Behind the wearer's heel, an exoskeleton's foot needs a crank through which the ankle drive turns it. It also ties the foot's two side ears together. Sizes in mm from the ankle axis and the foot's middle.

- Ears: inner faces 128 apart, each with two holes for M5 screws, 46 behind, 16 and 28 above.
- Drive rod: a ball joint centred 64 behind, 16 above and 44.5 to the outer side of the leg. An M6 screw holds it, through a ball 9 wide and a spacer of 5.
- Load: 1,000 N at the ball, up and down, at every step.
- The heel needs room 70 wide and 80 deep behind the axis.
- One shape for left and right feet, so the rod may come on either side.
- 80 a year.

A U round the heel reaches both ears and offers the rod a face on either side. I mill it from 6061 plate, 26 mm high.

The arms are 10 mm thick. Their outer faces meet the ears at 128 mm, and their inner faces, 108 mm apart, are where the rod's spacer rests. Both arms have the M6 thread, so the piece fits either foot. Ten millimetres also gives that thread its length.

The ball pulls 18 mm behind the ear screws. 1,000 N x 18 mm on about 830 mm³, past the two screw holes, is 22 MPa. The ball also hangs 14.5 mm inside the arm's middle and twists it by about as much again. Both are low for a load that comes at every step.

The web behind the heel mainly ties the arms, so it is 5 mm thick. Its inner face lies 87 mm behind the axis, with large corner radii that suit the cutter and the heel.

The part in FreeCAD (millimetres):

```python
"""Heel yoke."""

import math

import FreeCAD as App
import Part
from FreeCAD import Vector

FOOT_HALF = 64
YOKE_Y, YOKE_BACK, YOKE_Z, YOKE_H, YOKE_IN, HEEL_PIN = 40, 92, 22, 26, 54, (64, 16)
YOKE_SCREWS = [(46, YOKE_Z + z) for z in (6, -6)]
X = Vector(1, 0, 0)
Z = Vector(0, 0, 1)


def on_x(x, points):
    return [Vector(x, y, z) for y, z in points]


def holes(points, d, depth, way=Z):
    """Holes from these points along way."""
    return [Part.makeCylinder(d / 2, depth, p, way) for p in points]


def outline(corners, z):
    """A polygon with rounded corners; a third number is that corner's own radius."""
    points = [Vector(c[0], c[1], z) for c in corners]
    arcs = []
    for i, p in enumerate(points):
        r = corners[i][2]
        back = (points[i - 1] - p).normalize()
        ahead = (points[(i + 1) % len(points)] - p).normalize()
        half_angle = back.getAngle(ahead) / 2
        trim = r / math.tan(half_angle)
        middle = p + (back + ahead).normalize() * (r / math.sin(half_angle) - r)
        arcs.append((p + back * trim, middle, p + ahead * trim))
    edges = []
    for i, arc in enumerate(arcs):
        edges.append(Part.Arc(*arc).toShape())
        edges.append(Part.LineSegment(arc[2], arcs[(i + 1) % len(arcs)][0]).toShape())
    return Part.Face(Part.Wire(edges))


def make_heel_yoke():
    """Joins the two ears behind the heel, and is the ankle drive's crank."""
    half = [(FOOT_HALF, YOKE_Y, 1), (FOOT_HALF, YOKE_BACK, 24), (-FOOT_HALF, YOKE_BACK, 24), (-FOOT_HALF, YOKE_Y, 1),
            (-YOKE_IN, YOKE_Y, 1), (-YOKE_IN, YOKE_BACK - 5, 16), (YOKE_IN, YOKE_BACK - 5, 16), (YOKE_IN, YOKE_Y, 1)]
    part = outline(half, YOKE_Z - YOKE_H / 2).extrude(Z * YOKE_H)
    screws = holes(on_x(-FOOT_HALF, YOKE_SCREWS), 5, 2 * FOOT_HALF, X)
    pin = holes(on_x(-FOOT_HALF, [HEEL_PIN]), 6, 2 * FOOT_HALF, X)
    return part.cut(screws + pin)


result = make_heel_yoke()
Part.show(result)
```
